- The pivot at the root of a folding bar that pulls a satellite's radar wing flat.
- It passes a fork 30 mm wide, with two lugs of 9 mm and a 12 mm gap. An eye 11.65 mm thick turns between the lugs.
- All holes are 8 mm, in one line.
- Load: up to 1 kN across the pin, from the eye.
- The bar swings a few dozen times in ground tests and once in orbit.
- It must come out with hand tools between tests, and can't be allowed to work loose at launch.
- Needed: two a year.

Play in this pivot would show up magnified at the wing's tip, so the pin fills its holes closely: 7.97 mm in 8. Shear is small, 1 kN over two sections of 50 mm², or 10 MPa. Bending between the lugs is the larger stress at about 76 MPa, which 303 stainless carries easily.

A head of 14 mm diameter and 2 mm thickness stops it on one side. On the other a groove of 6 mm diameter takes a standard snap-on clip, which comes off with pliers. From head to groove there are 31 mm, so 1 mm of end play remains over the fork and nothing binds. The pin runs 3 mm past the start of the groove, and a small chamfer there leads it through the three holes. It is turned from bar in one go.

The model, in CadQuery:

```python
"""Fork pin."""

import cadquery as cq

PIN_D = 7.97
PIN_GRIPS = {"Link pin": 41.5, "Guide pin": 50.3, "Fork pin": 31, "Apex pin": 119}
CLIP = (6, 12, 0.7)


def turned(profile):
    return cq.Workplane("XZ").polyline(profile).close().revolve(360, (0, 0, 0), (0, 1, 0))


def pin_profile(name):
    grip, r, groove = PIN_GRIPS[name], PIN_D / 2, CLIP[0] / 2
    return [(0, -2), (7, -2), (7, 0), (r, 0), (r, grip), (groove, grip), (groove, grip + 0.8), (r, grip + 0.8), (r, grip + 2.5), (r - 0.5, grip + 3), (0, grip + 3)]


result = turned(pin_profile("Fork pin"))
```
